Four toy heads share one neck, and this part in the torso receives them. Heights are from the plane where a head's flat underside rests.

Each head has a beech stud, 12.9 mm across and reaching 7.5 mm down, with its end rounded to 1.5 mm. Its groove is 10.9 mm across between 2.2 and 3.2 mm down, with 45° flanks out to full diameter. The stud may swell by 0.2 mm in damp air.

The beech torso's top face is 0.5 mm down. Its pocket is 22.5 mm across with the floor 18.5 mm down, and 30 mm of solid wood lies under that.

A head must click in, turn freely by hand and pull off at 25 N or less, yet carry the 280 g robot. The part itself must stay in under a 90 N pull. Quantity: 20,000 a year.

The stud has to click in and out for years, so the part is moulded in acetal, which is springy and slides well on wood.

Four fingers, 1.3 mm thick and 4.5 mm wide, rise from the floor. Their barbs sit 12.8 mm above the roots and close to 11 mm. Passing the stud spreads each by 0.95 mm, at about 1.1% strain. At 3.2 N/mm each, that is 12 N outward in all, and about the same pull on the 45° flank before friction. Seated, the fingers are still sprung by 0.45 mm and draw the head down.

Four guides with a 13.2 mm bore keep the head upright and leave 0.3 mm for swelling. Ribs tie them to the outer wall. Windows in the floor let mould blades form the barbs without side actions.

Acetal takes no glue, so the 2 mm floor has a countersunk hole for a 3 mm wood screw.

The model, in CadQuery:

```python
"""Neck socket. The rim that the head turns on is at z = 0."""

import math
import cadquery as cq

GLUE = 0.1  # play of the socket in its pocket, taken off its diameter
LEAD, SMALL_LEAD = 0.5, 0.3  # lead-in chamfers
DRAFT = 0.6  # degrees, on the mouldings
SLOPE = math.tan(math.radians(DRAFT))
ROOTED = 0.2  # how far a barb reaches into its finger
POCKET_D = 22.5  # the torso's pocket, bored with a Forstner bit
INSERT_R = (POCKET_D - GLUE) / 2
STUD_OUT = 7.5
GROOVE_D = 10.9
GROOVE_BOTTOM = 3.2
SOCKET_L = 18.5
SOCKET_FLOOR = 2
SOCKET_WALL = 1.2
RIB_T = 1.2
SOCKET_BORE = 13.2  # the guides keep the head upright, with room for the stud to swell in damp air
NECK_SCREW_D = 3
NECK_SCREW_HOLE_D = 3.2
HUB_D = 8.5
FINGERS, FINGER_T, FINGER_W, SLOT_W, FINGER_TOP, ROOT_R = 4, 1.3, 4.5, 1.2, 1.4, 0.4
BARB_D, BARB_LAND, BARB_PRELOAD = 11, 0.3, 0.45  # seated, each finger is still sprung by the preload
FINGER_SPREAD = math.degrees(math.asin((FINGER_W + SLOT_W) / SOCKET_BORE))
BARB_Z = GROOVE_BOTTOM + (BARB_D - GROOVE_D) / 2 + BARB_PRELOAD


def half_section(*points):
    """A closed outline of (radius, height) points, to be revolved about Z."""
    return cq.Workplane("XZ").polyline(points).close()


def guide_radius(z):
    """The guides close in downward, for the upper core; their bore holds halfway down the stud."""
    return SOCKET_BORE / 2 + (z + STUD_OUT / 2) * SLOPE


def finger_radius(z):
    """The fingers' faces open out downward, for the blades of the lower core."""
    return guide_radius(0) - z * SLOPE


def across_finger(section, k):
    """A half section revolved over the width of finger k."""
    sector = section.revolve(2 * FINGER_SPREAD, (0, 0, 0), (0, 1, 0))
    return sector.rotate((0, 0, 0), (0, 0, 1), k * 360 / FINGERS - FINGER_SPREAD)


def under_barb(k):
    """The room from a barb down through its window in the floor."""
    barb, heel = BARB_D / 2, BARB_D / 2 - finger_radius(-BARB_Z) - BARB_Z
    section = half_section((HUB_D / 2, -SOCKET_L), (finger_radius(-SOCKET_L), -SOCKET_L), (finger_radius(heel), heel), (barb, -BARB_Z))
    return across_finger(section, k)


floor, barb, inside = SOCKET_FLOOR - SOCKET_L, BARB_D / 2, INSERT_R - SOCKET_WALL
back, pitch, sink = finger_radius(floor) + FINGER_T, 360 / FINGERS, NECK_SCREW_D - NECK_SCREW_HOLE_D / 2
cup = half_section((NECK_SCREW_HOLE_D / 2, -SOCKET_L), (INSERT_R - SOCKET_L * SLOPE, -SOCKET_L), (INSERT_R, 0), (inside, 0),
                   (inside + floor * SLOPE, floor), (back, floor), (back + floor * SLOPE, 0), (guide_radius(0) + SMALL_LEAD, 0),
                   *((guide_radius(z), z) for z in (-SMALL_LEAD, floor)), (NECK_SCREW_D, floor), (NECK_SCREW_HOLE_D / 2, floor - sink))
root = finger_radius(-BARB_Z) + ROOTED
heel = barb - root - BARB_Z
catch = ((root, -FINGER_TOP), (finger_radius(-FINGER_TOP), -FINGER_TOP), (barb, BARB_LAND - BARB_Z), (barb, heel), (root, heel))

socket = cup.revolve(360, (0, 0, 0), (0, 1, 0))
socket = socket.faces("<Z").edges(cq.selectors.RadiusNthSelector(-1)).chamfer(LEAD)
socket = (
    socket.edges("%CIRCLE")
    .filter(lambda e: abs(e.Center().z - floor) < 0.01 and e.radius() > back - 0.01)
    .fillet(ROOT_R)
)
for k in range(FINGERS):
    socket = socket.union(across_finger(half_section(*catch), k)).cut(under_barb(k))

slots = (
    cq.Workplane("XY", origin=(SOCKET_BORE / 2, 0, floor))
    .rarray(1, FINGER_W + SLOT_W, 1, 2)
    .rect(3 * FINGER_T, SLOT_W)
    .extrude(-floor, taper=-DRAFT)
)
above_finger = cq.Workplane("XY", origin=(SOCKET_BORE / 2, 0, -FINGER_TOP)).box(
    3 * FINGER_T, FINGER_W + SLOT_W, FINGER_TOP, centered=(True, True, False)
)
for k in range(FINGERS):
    socket = socket.cut(slots.rotate((0, 0, 0), (0, 0, 1), k * pitch))
    socket = socket.cut(above_finger.rotate((0, 0, 0), (0, 0, 1), k * pitch))

# ribs tie the guides to the wall
ribs = (
    cq.Workplane("XY", origin=(0, 0, floor))
    .polarArray((back + inside) / 2, pitch / 2, 360, FINGERS)
    .rect(inside - back + FINGER_T, RIB_T)
    .extrude(-floor - LEAD, taper=DRAFT)
)
socket = socket.union(ribs)

result = socket
```
